We need the barrel of a small air-driven lift unit, 400 a year. Air reaches 10 bar.

The piston runs in 40 H8. With its bumpers it is 16 mm long and travels 15. Its seal sweeps from 10.2 to 27.9 mm above the lower cover's inner face.

- Covers, one at each end: 42 mm rim, 5.2 thick, O-ring sealed, held by a DIN 472 42 × 1.75 circlip (groove 44.5 × 1.85). A stop pushes either outwards with 4.4 kN.
- Four M5 × 65 screws, heads 8.5 mm, on a 40 mm square. They enter from the foot, sunk, and must stand 21 mm out of the top face.
- A 3 mm dowel reaches 3.5 mm into the top face at x 13, y 21.3 from the axis.
- Two air elbows with R1/8 studs on the −y side.
- Reed switches, held by M3 square nuts 5.5 × 1.8, on any other side.

Port rib, switch slots and screw lobes all run along the barrel, so I extrude 6063-T6 and saw it to 51 mm: a 31 mm chamber and two 10 mm ends. Each end holds the 5.2 cover, the 1.85 groove and a 2.95 edge, which shears at 4400 / (π × 44.5 × 2.95) = 11 MPa.

The port rib stands 32.5 from the axis. A port 10.2 deep, enough for full R1/8 thread, then stops 1.3 short of the cover seat. Passages of 2.5 mm, 11 from each end, enter the chamber where the seal never passes in use. Under a switch slot the seat wall is 2.5 thick: 1 × 21 / 2.5 = 8 MPa.

The bore is honed to 40.04, since hard anodising closes it, then polished. The dowel seat, drawn at 3.02, has no such room: a 25 µm coat would close it to 2.995 and keep the dowel out, so that hole is plugged before the barrel is anodised and stays at 3.02. Ramps of 20 degrees lead the O-rings past the mouths and grooves. Counterbores 7 deep sink the screw heads and give the 21 mm of reach.

The model, in CadQuery:

```python
"""Cylinder body. z = 0 is its foot, 10 below the lower cover's inner face; the top face is at z = 51."""

import math
import cadquery as cq

SIDE = 52  # square across the corner lobes
BORE = 40
EDGE = 0.4  # countersink of a blind hole, unless told
SMALL_LEAD = 0.3  # countersink of the dowel seat
BURR = 0.2  # countersink of the ports
COAT_ROOM = 0.04
BOLT_SQUARE = 40  # mounting holes of a 40 mm compact cylinder
BOLT_HOLE = 5.5
DOWEL_AT = (13, 21.3)
DOWEL_SLIP = 3.02  # plugged before the barrel is anodised, so it needs no room for the coat
DOWEL_DEPTH = 4.5
REAM_STOCK, REAM_RUN_OUT = 0.2, 0.6  # what a reamer takes, and the drilled depth below it
POINT = 140  # drill point
BODY_H = 51
HONED_D = BORE + COAT_ROOM  # honed to Ra 0.2, and 40 H8, Ra 0.4, once coated and polished
CORNER_D = 69  # the circle that cuts the corner lobes
LOBE_IN, LOBE_FOOT, WEB = 16, 13.5, 24  # a lobe's flat, its foot, and the wall between the lobes
RIB_W, RIB_OUT = 17, 32.5  # port rib
RAIL_W, RAIL_OUT = 14, 27  # switch rails
SLOT_W, SLOT_LIP, CHANNEL_W, CHANNEL_H = 3.4, 1.3, 6.2, 2.2  # T-slot for DIN 562 M3 square nuts
DIE_R = 0.5  # corners of the extrusion
BOLT_SINK_D, BOLT_SINK = 9, 7
SEAT_D, SEAT_DEPTH = 42, 10  # cover seats
SEAL_LEAD, SEAL_LEAD_R = 1, 0.35  # 20 degree lead-in for the piston's seal
RAMP_L, RAMP_R = 1.4, 0.5  # 20 degrees: leads a cover's O-ring into the mouth and out of the circlip groove
CLIP_GROOVE_D, CLIP_GROOVE_W = 44.5, 1.85
PORT_Z = (10.5, 37.5)
PORT_D = 9.73
PORT_CORE = 8.6
PORT_THREAD, PORT_DEPTH = 8.8, 10.2  # a bottoming tap leaves the 7.4 of full thread that ISO 7-1 asks
PASSAGE_D, PASSAGE_IN = 2.5, 11  # from each port into its chamber, this far from the body's end
COVER_T = 5.2
BOLTS = [(i * BOLT_SQUARE / 2, j * BOLT_SQUARE / 2) for i, j in ((1, 1), (-1, 1), (-1, -1), (1, -1))]
PASSAGE_Z = (PASSAGE_IN, BODY_H - PASSAGE_IN)
CLIP_Z = SEAT_DEPTH - COVER_T  # inner face of a circlip, from the body's end


def turned(outline):
    """A round piece, from the (diameter, z) corners of its half section."""
    return cq.Workplane("XZ").polyline([(d / 2, z) for d, z in outline]).close().revolve(360, (0, 0, 0), (0, 1, 0))


def point(d):
    return d / 2 / math.tan(math.radians(POINT / 2))


def blind_hole(d, depth, drill, drilled, mouth=EDGE):
    """A tapped or reamed hole down from z = 0, with its countersink and the drill's run-out."""
    return turned([(0, 0), (d + 2 * mouth, 0), (d, -mouth), (d, -depth), (drill, -depth), (drill, -drilled), (0, -drilled - point(drill))])


def reamed_hole(d, depth):
    return blind_hole(d, depth, round(d - REAM_STOCK, 1), depth + REAM_RUN_OUT, SMALL_LEAD)


def extrusion():
    """The extrusion: four corner lobes, the port rib in front and a switch rail on each other side."""
    bar = cq.Workplane().rect(SIDE, SIDE).extrude(BODY_H)
    bar = bar.intersect(cq.Workplane().circle(CORNER_D / 2).extrude(BODY_H))
    recess = (
        cq.Workplane()
        .polyline([(SIDE / 2, LOBE_IN), (WEB, LOBE_FOOT), (WEB, -LOBE_FOOT), (SIDE / 2, -LOBE_IN)])
        .close()
        .extrude(BODY_H)
    )
    for angle in (0, 90, 180, 270):
        bar = bar.cut(recess.rotate((0, 0, 0), (0, 0, 1), angle))
    bar = bar.union(cq.Workplane().center(0, -RIB_OUT / 2).rect(RIB_W, RIB_OUT).extrude(BODY_H))

    rail = cq.Workplane().center(RAIL_OUT * 3 / 4, 0).rect(RAIL_OUT / 2, RAIL_W).extrude(BODY_H)
    channel = cq.Workplane().center(RAIL_OUT - SLOT_LIP - CHANNEL_H / 2, 0).rect(CHANNEL_H, CHANNEL_W).extrude(BODY_H)
    slot = cq.Workplane().center(RAIL_OUT - SLOT_LIP / 2, 0).rect(SLOT_LIP, SLOT_W).extrude(BODY_H).union(channel)
    for angle in (0, 90, 180):
        bar = bar.union(rail.rotate((0, 0, 0), (0, 0, 1), angle))
        bar = bar.cut(slot.rotate((0, 0, 0), (0, 0, 1), angle))
    return bar.edges("|Z").fillet(DIE_R)


def body_end():
    """(diameter, depth) of either end of the bore: ramp, circlip groove, ramp, cover seat, lead-in."""
    mouth = SEAT_D + 2 * RAMP_R
    return [(mouth, 0), (SEAT_D, RAMP_L), (SEAT_D, CLIP_Z - CLIP_GROOVE_W), (CLIP_GROOVE_D, CLIP_Z - CLIP_GROOVE_W), (CLIP_GROOVE_D, CLIP_Z), (mouth, CLIP_Z), (SEAT_D, CLIP_Z + RAMP_L),
            (SEAT_D, SEAT_DEPTH), (HONED_D + 2 * SEAL_LEAD_R, SEAT_DEPTH), (HONED_D, SEAT_DEPTH + SEAL_LEAD)]


bore = turned([(0, 0), *body_end(), *[(d, BODY_H - z) for d, z in reversed(body_end())], (0, BODY_H)])
dowel_seat = reamed_hole(DOWEL_SLIP, DOWEL_DEPTH)
body = extrusion().cut(bore)
for end in (">Z", "<Z"):
    body = (
        body.faces(end)
        .workplane(origin=(0, 0, 0))
        .pushPoints(BOLTS)
        .cboreHole(BOLT_HOLE, BOLT_SINK_D, BOLT_SINK, BODY_H)
    )
body = body.cut(dowel_seat.translate((*DOWEL_AT, BODY_H)))
body = (
    body.copyWorkplane(cq.Workplane("XZ", origin=(0, -RIB_OUT, 0)))
    .pushPoints([(0, z) for z in PORT_Z])
    .cskHole(PORT_D, PORT_D + 2 * BURR, 90, PORT_THREAD)
    .pushPoints([(0, z) for z in PORT_Z])
    .hole(PORT_CORE, PORT_DEPTH)
    .pushPoints([(0, z) for z in PASSAGE_Z])
    .hole(PASSAGE_D, RIB_OUT)
)

result = body
```
